Between a robot's standard tool face and the beam of a panel gripper sits this adapter. The tool face has an 80 mm centring bore 8 mm deep, six M10 threads on a 125 circle, the first on the x axis, and a 10 mm dowel at (0, 62.5); the beam's end, an aluminium bar 40 mm wide in x and 104 mm in y, stands square on the same centre. The joint carries 0.4 kNm of bending in the beam's thin direction and 940 Nm of peak twist. The gripper must come off as a unit from the front, and one adapter goes on each of 120 robots a year.

Two sets of screws have to pass each other in one disc. The beam is held first, by six M10 from behind, with their heads sunk inside the 80 mm spigot. The disc then goes onto the tool face with six M10 from the front. Their counterbores clear the beam's sides by 2 mm, so a short key reaches them with the gripper complete.

Bending loads the rows 10 and 30 mm from the beam's edge. The far row takes 400 × 0.03/0.001 = 12 kN, or 4 kN a screw. Twist goes into two 10 mm dowels 82 mm apart: 940/0.082 = 11.5 kN each, 146 N/mm² in shear.

The disc is 160 × 25 in S355. Under the 11 mm deep front counterbores 14 mm of steel remains. It is turned with its 6 mm high spigot, drilled, then zinc-plated.

The model, in build123d:

```python
"""Gripper adapter."""

import math
from dataclasses import dataclass
from build123d import *

CLEAR = {3: 3.4, 4: 4.5, 5: 5.5, 6: 6.6, 8: 9, 10: 11, 12: 13.5, 16: 17.5, 20: 22, 24: 25}
HEAD = {3: 5.5, 4: 7, 5: 8.5, 6: 10, 8: 13, 10: 16, 12: 18, 16: 24, 20: 30}   # ISO 4762 heads
LEAD = 1                              # lead-in chamfer of seats and spigots
SLIP = 0.06                           # play of a spigot in its bore


@dataclass(frozen=True)
class Holes:
    """A pattern of holes in a face; the plane's z points out of the metal. A tapped hole has a pitch, and depth is its thread."""
    plane: Plane
    at: tuple
    d: float
    depth: float
    pitch: float = 0
    through: bool = False
    sink: tuple = (0, 0)              # counterbore: diameter, depth
    reamed: bool = False
    pointed: bool = False             # the drill's point is drawn, where it breaks out

    @property
    def drill(self):
        return round((self.d - self.pitch) * 20 + 0.1) / 20

    @property
    def drilled(self):
        return self.depth + (0 if self.through else 3 * self.pitch)

    @property
    def places(self):
        return [self.plane.location * Pos(u, v) for u, v in self.at]


def ring(pcd, count, start=0.0):
    return tuple(polar(pcd / 2, start + k * 360 / count) for k in range(count))


def polar(r, angle):
    return (r * math.cos(math.radians(angle)), r * math.sin(math.radians(angle)))


def corners(u, v, middle=(0, 0)):
    return tuple((middle[0] + a * u, middle[1] + b * v) for a, b in ((1, 1), (-1, 1), (-1, -1), (1, -1)))


def cleared(plane, at, m, depth, sunk=0):
    return Holes(plane, tuple(at), CLEAR[m], depth, through=True, sink=(HEAD[m] + 2, sunk) if sunk else (0, 0))


def facing(way, x=0.0, y=0.0, z=0.0):
    """The plane through a point that looks along an axis; its own x is the part's x, or the part's y where it looks along x."""
    out = Vector(*[(1 if way[0] == "+" else -1) * (way[1] == c) for c in "XYZ"])
    return Plane((x, y, z), x_dir=(0, 1, 0) if way[1] == "X" else (1, 0, 0), z_dir=out)


def stepped(start, outside, inside=(), edge=0.5):
    """The outline of a turned piece. outside and inside: (diameter, up to height) from start on; every corner that stands out is chamfered."""
    def side(steps):
        heights = [start, *(z for _, z in steps)]
        return [p for (d, z), before in zip(steps, heights) for p in ((d / 2, before), (d / 2, z))]
    points, out = side(outside) + side(inside or [(0, outside[-1][1])])[::-1], []
    for before, p, after in zip(points[-1:] + points, points, points[1:] + points[:1]):
        a, b = Vector(before) - p, Vector(after) - p
        size = min(edge, 0.3 * a.length, 0.3 * b.length)
        convex = a.cross(b).Z < 0 and p[0] > 0
        out += [(round(q.X, 3), round(q.Y, 3)) for q in (a.normalized() * size + p, b.normalized() * size + p)] if convex else [p]
    return out


def spun(profile, plane=Plane.XY):
    """The solid that a closed (radius, height) outline sweeps about the plane's z."""
    points = [p for k, p in enumerate(profile) if p != profile[k - 1]]
    return Solid.revolve(Face(Wire.make_polygon([(r, 0, z) for r, z in points])), 360, Axis.Z).moved(plane.location)


def turn(profile, plane=Plane.XY, mode=Mode.ADD):
    """Feature: a revolved outline."""
    add(spun(profile, plane), mode=mode)


def drill(*patterns):
    """Feature: hole patterns."""
    tools = []
    for h in patterns:
        rim, floor = h.sink[0] / 2 or h.d / 2, -h.sink[1]
        outline = [(0, 0), (rim, 0), (rim, floor), (h.d / 2, floor), (h.d / 2, -h.depth)]
        if h.drilled > h.depth:
            outline += [(h.drill / 2, -h.depth), (h.drill / 2, -h.drilled)]
        tool = spun(outline + [(0, -h.drilled - 0.3 * h.d * h.pointed)])
        tools += [tool.moved(place) for place in h.places]
    add(tools, mode=Mode.SUBTRACT)


def make_turned(profile, *holes):
    """A plain piece of revolution."""
    with BuildPart() as piece:
        turn(profile)
        if holes:
            drill(*holes)
    return piece.part


ISO_RING = ring(125, 6)
ISO_BORE = 80
ISO_D = 160
ADAPTER_T = 25
ADAPTER = stepped(-6, [(ISO_BORE - SLIP, 0), (ISO_D, ADAPTER_T)], edge=LEAD)
BEAM_END, BEAM_PINS = corners(10, 24) + ((10, 0), (-10, 0)), ((0, 41), (0, -41))       # six screws M10, and two dowels for the twist
ADAPTER_HOLES = {"+Z": [cleared(Plane.XY.offset(ADAPTER_T), ISO_RING, 10, ADAPTER_T, 11), Holes(Plane.XY.offset(ADAPTER_T), BEAM_PINS, 10, 16, reamed=True)],
                 "-Z": [cleared(facing("-Z", z=-6), BEAM_END, 10, ADAPTER_T + 6, 12), Holes(facing("-Z"), ((0, -62.5),), 10, 12, reamed=True)]}

result = make_turned(ADAPTER, *ADAPTER_HOLES['+Z'], *ADAPTER_HOLES['-Z'])
```
